A long drill rod needs a support halfway along, and this support travels on the feed beam. Your part is its base.

Datum is the midpoint between two slide blocks, one on each side of the beam. Each block is 190 mm long, and its outer face is 140 mm from the centreline. M12 bolts hold them, 55 mm ahead of and behind the datum and 125 mm to each side. A post from the feed cylinder pushes the base along. It meets the underside on the centreline, 36 mm behind the datum, and takes one M12 bolt from above. The drill's carriage follows on the same beam, twice as fast. At full feed the front edge of its plate, which also lies on top of its slide blocks at the same height, is 116 mm behind the datum.

The upright rod guide, 19 mm thick and 160 mm wide, stands on top with its middle 84 mm ahead. The rod weighs 20 kg. Stones and flushing water fall on everything. Sixty a year.

One flat plate can join the blocks, the post and the rod guide. It is 212 × 292 × 12.7 mm, laser-cut from S355; the guide is welded on and the whole is painted.

Strength hardly matters. The rod's 200 N on a 250 mm span gives 12.5 N m, or about 2 MPa.

The plan follows the neighbours. Sideways, the plate covers the blocks by 6 mm. In front it ends 106 mm from the datum, which leaves about 12 mm ahead of the upright for a weld. Behind, it also ends at 106 mm, 11 mm past the blocks. This edge can't go much further back: at 116 mm the carriage's plate would meet it at full feed with no gap, and the feed would press on it. At 106 mm, 10 mm stay free.

There are five 13.5 mm holes: four for the blocks and one for the post. Their play of 1.5 mm lets the blocks settle on the beam before the bolts are tightened. The post's hole is on the centreline, so the push does not skew the slide. Corners are rounded to 10 mm.

The model, in FreeCAD:

```python
"""Guide slide. x runs to the rear, and z up from the underside; the datum between the blocks is at x = -66, y = 0."""

import FreeCAD as App
import Part
from FreeCAD import Vector

T13 = 12.7
CLEAR = {6: 6.6, 8: 9, 10: 11, 12: 13.5, 16: 17.5, 20: 22, 24: 25}
SLIDE_Y = 140
BLOCK_BOLT_Y = 125
BLOCK_BOLTS = (-55, 55)
GUIDE_XS = (-172, 40)  # the rear edge stays 10 mm clear of the carriage's plate at full feed
GUIDE_BLOCK = -66
GUIDE_POST_X = -30


def rect(u0, u1, v0, v1, r):
    """A plate T13 thick on z = 0, with its upright edges filleted."""
    box = Part.makeBox(u1 - u0, v1 - v0, T13, Vector(u0, v0, 0))
    return box.makeFillet(r, [e for e in box.Edges if e.BoundBox.ZLength > T13 / 2])


def holes(d, *spots):
    return [Part.makeCylinder(d / 2, T13 + 2, Vector(x, y, -1)) for x, y in spots]


def block_bolts(*middles):
    return [(x + dx, s * BLOCK_BOLT_Y) for x in middles for s in (-1, 1) for dx in BLOCK_BOLTS]


plate = rect(*GUIDE_XS, -SLIDE_Y - 6, SLIDE_Y + 6, 10)
plate = plate.cut(holes(CLEAR[12], *block_bolts(GUIDE_BLOCK), (GUIDE_POST_X, 0)))

result = plate
Part.show(result)
```
